The rear motors of a 7-inch quadcopter sit far behind its body, at (±99.5, 157) from the clamp's middle with y towards the tail, and each needs an arm: 6,000 a year over both sides. On the side of positive x, M3 screws come up through the clamp at (10, 10), (15.25, 15.25) and (15.25, 30), a central key bears at x = 2.5 and on a 45° face 7.5 from the centre, the front arm's root ends at y = -1.25, and the motor takes M3 screws on circles of 16 to 19 mm with a 7 mm shaft opening. Thrust is 20 N upward, 158 mm beyond the clamp plates' edge, with at most 2.5 mm rise once the shape is made in flight-grade laminate of 50 GPa, whereas this low-cost issue is only fitted on the bench.

This arm has a long lever, about 158 mm to the clamp's edge, so the rise limit sets its thickness. The shank grows from 9.5 mm at the neck by 2.3° a side, to 17.6 mm at three quarters of the lever. At 50 GPa and 6 mm thickness the motor rises 20 × 158³ / (3 × 50,000 × 17.6 × 18) = 1.7 mm. At 5 mm the same working gives 2.9 mm, too much.

The third screw lies close to the shank's edge, so a lug of 4.5 mm radius surrounds its hole. All three holes are 3.1 mm. The root's faces stand 0.03 mm off the key.

For the bench, phenolic laminate does the job at low cost. It would bend about six times as far, so it must not fly. Drilling and routing from flat sheet gives a piece that is turned over for the other side. The motor pad is turned 5° against the shank.

The part in FreeCAD (millimetres):

```python
"""Rear arm for the side of positive x. The origin is the motor's axis at the arm's underside; +x points outward along the shank, 60° from the body's x."""

import math
import FreeCAD as App
import Part
from FreeCAD import Vector

ARM_T = 6
TIP_R = 0.5
CORNER_R = 2
LARGE_R = 3
M3_HOLE = 3.2
ROOT_HOLE = 3.1  # close on the screws, which also pilot the arms
POST_SPAN = 30.5
REAR_POST = (POST_SPAN / 2, 30)
WHEELBASE, FRONT_SPAN, REAR_SPAN, FRONT_LINE = 313, 303, 199, -30
REAR_MOTOR = (REAR_SPAN / 2, FRONT_LINE + math.sqrt(WHEELBASE**2 - ((FRONT_SPAN + REAR_SPAN) / 2) ** 2))
REAR_SWEEP = 60
REAR_PAD_TURN = -5
MOTOR_CIRCLES = (16, 19)  # M3 bolt circles of 22xx to 28xx motors
SHAFT_HOLE = 7
LOBE_W, LOBE_REACH, HORN_REACH, LOBE_R, VALLEY_R = 7.8, 17, 15, 1.5, 5.5
NECK_AT, NECK_R = 17, 20
REAR_SHANK = (9.5, 2.3, 2.3)
STACK_LARGE, STACK_SMALL = 30.5, 20  # flight controller patterns 30.5 x 30.5 and 20 x 20, M3
WAIST_X, WAIST_Y = 16, 7.5
CLAMP_X = 24.5
CLAMP_SHOULDER = 11.5
ROOT_PLAY = 0.03  # a push fit between root and key
LUG_R = 4.5
SPINE_W = 5
SPINE_REACH = 23
ROOT_GAP = 2.5  # between a front and a rear root
HUB_AF = 15

Z = Vector(0, 0, 1)


def turned(vector, angle):
    return App.Rotation(Z, angle).multVec(vector)


def polar(length, angle):
    return turned(Vector(length, 0, 0), angle)


def crossing(a, b, c, d):
    """Where the line through a and b meets the line through c and d."""
    return a + (b - a) * ((c - a).cross(d - c).z / (b - a).cross(d - c).z)


def rounded(corners):
    """A face within straight edges; each corner is (point, radius)."""
    arcs = []
    for i, (point, radius) in enumerate(corners):
        back = (corners[i - 1][0] - point).normalize()
        ahead = (corners[(i + 1) % len(corners)][0] - point).normalize()
        half = back.getAngle(ahead) / 2
        inward = (back + ahead).normalize()
        reach = radius / math.tan(half)
        arcs.append((
            point + back * reach,
            point + inward * (radius / math.sin(half) - radius),
            point + ahead * reach,
        ))
    edges = []
    for arc, following in zip(arcs, arcs[1:] + arcs[:1]):
        edges.append(Part.Arc(*arc).toShape())
        edges.append(Part.LineSegment(arc[2], following[0]).toShape())
    return Part.Face(Part.Wire(edges))


REAR_SEAT = App.Placement(Vector(*REAR_MOTOR, 0), App.Rotation(Z, REAR_SWEEP))


def on_arm(seat, x, y):
    """A place of the body in an arm's own coordinates."""
    return seat.inverse().multVec(Vector(x, y, 0))


def shank_edge(shank, side):
    """Two points on one edge of a shank; the first is the neck."""
    width, offset, taper = shank
    neck = Vector(-NECK_AT, offset + side * width / 2, 0)
    return neck, neck + polar(1, 180 - side * taper)


def pad_corners(shank, turn):
    """Neck, horns and lobes of a motor pad, from its -y side round to its +y side."""
    def lobe(angle, reach, side):
        return turned(Vector(reach, side * LOBE_W / 2, 0), angle + turn), LOBE_R

    def valley(angle):
        return polar(LOBE_W / math.sqrt(2), angle + turn), VALLEY_R

    return [
        (shank_edge(shank, -1)[0], NECK_R), lobe(-135, HORN_REACH, 1), valley(-90),
        lobe(-45, LOBE_REACH, -1), lobe(-45, LOBE_REACH, 1), valley(0),
        lobe(45, LOBE_REACH, -1), lobe(45, LOBE_REACH, 1), valley(90),
        lobe(135, HORN_REACH, -1), (shank_edge(shank, 1)[0], NECK_R),
    ]


def root_points(seat, way):
    """The faces of a root that lie against the key, from its spine out to the waist; way is -1 in front, 1 behind."""
    x, y = SPINE_W / 2 + ROOT_PLAY, ROOT_GAP / 2
    hub = (HUB_AF / 2 + ROOT_PLAY) * math.sqrt(2)
    places = [(x, SPINE_REACH), (x, hub - x), (hub - y, y), (WAIST_X, y), (WAIST_X, WAIST_Y)]
    return [on_arm(seat, px, way * py) for px, py in places]


def clamp_holes(seat, way):
    return [on_arm(seat, size / 2, way * size / 2) for size in (STACK_SMALL, STACK_LARGE)]


def motor_holes(turn):
    """The shaft's hole and four radial slots."""
    near, far = (circle / 2 for circle in MOTOR_CIRCLES)
    r = M3_HOLE / 2
    outline = Part.Wire([
        Part.LineSegment(Vector(near, -r, 0), Vector(far, -r, 0)).toShape(),
        Part.Arc(Vector(far, -r, 0), Vector(far + r, 0, 0), Vector(far, r, 0)).toShape(),
        Part.LineSegment(Vector(far, r, 0), Vector(near, r, 0)).toShape(),
        Part.Arc(Vector(near, r, 0), Vector(near - r, 0, 0), Vector(near, -r, 0)).toShape(),
    ])
    slot = Part.Face(outline).extrude(Vector(0, 0, ARM_T))
    slots = [slot.rotated(Vector(0, 0, 0), Z, 45 + turn + 90 * i) for i in range(4)]
    return [Part.makeCylinder(SHAFT_HOLE / 2, ARM_T)] + slots


spine, hub_a, hub_b, gap, waist = root_points(REAR_SEAT, 1)
shoulder = on_arm(REAR_SEAT, CLAMP_X, CLAMP_SHOULDER)
post = on_arm(REAR_SEAT, *REAR_POST)

plan = rounded(pad_corners(REAR_SHANK, REAR_PAD_TURN) + [
    (crossing(*shank_edge(REAR_SHANK, 1), hub_a, spine), CORNER_R),
    (hub_a, CORNER_R), (hub_b, CORNER_R), (gap, TIP_R), (waist, LARGE_R),
    (crossing(*shank_edge(REAR_SHANK, -1), waist, shoulder), CORNER_R),
])
arm = plan.extrude(Vector(0, 0, ARM_T))

# lug round the third clamp screw
arm = arm.fuse(Part.makeCylinder(LUG_R, ARM_T, post)).removeSplitter()
lug_middle = post + Vector(0, 0, ARM_T / 2)
lug_edges = [
    e for e in arm.Edges
    if e.BoundBox.ZLength > ARM_T / 2 and abs(e.CenterOfMass.distanceToPoint(lug_middle) - LUG_R) < 0.01
]
arm = arm.makeFillet(LARGE_R, lug_edges)

root_holes = [Part.makeCylinder(ROOT_HOLE / 2, ARM_T, p) for p in clamp_holes(REAR_SEAT, 1) + [post]]
arm = arm.cut(motor_holes(REAR_PAD_TURN) + root_holes)

result = arm
Part.show(result)
```
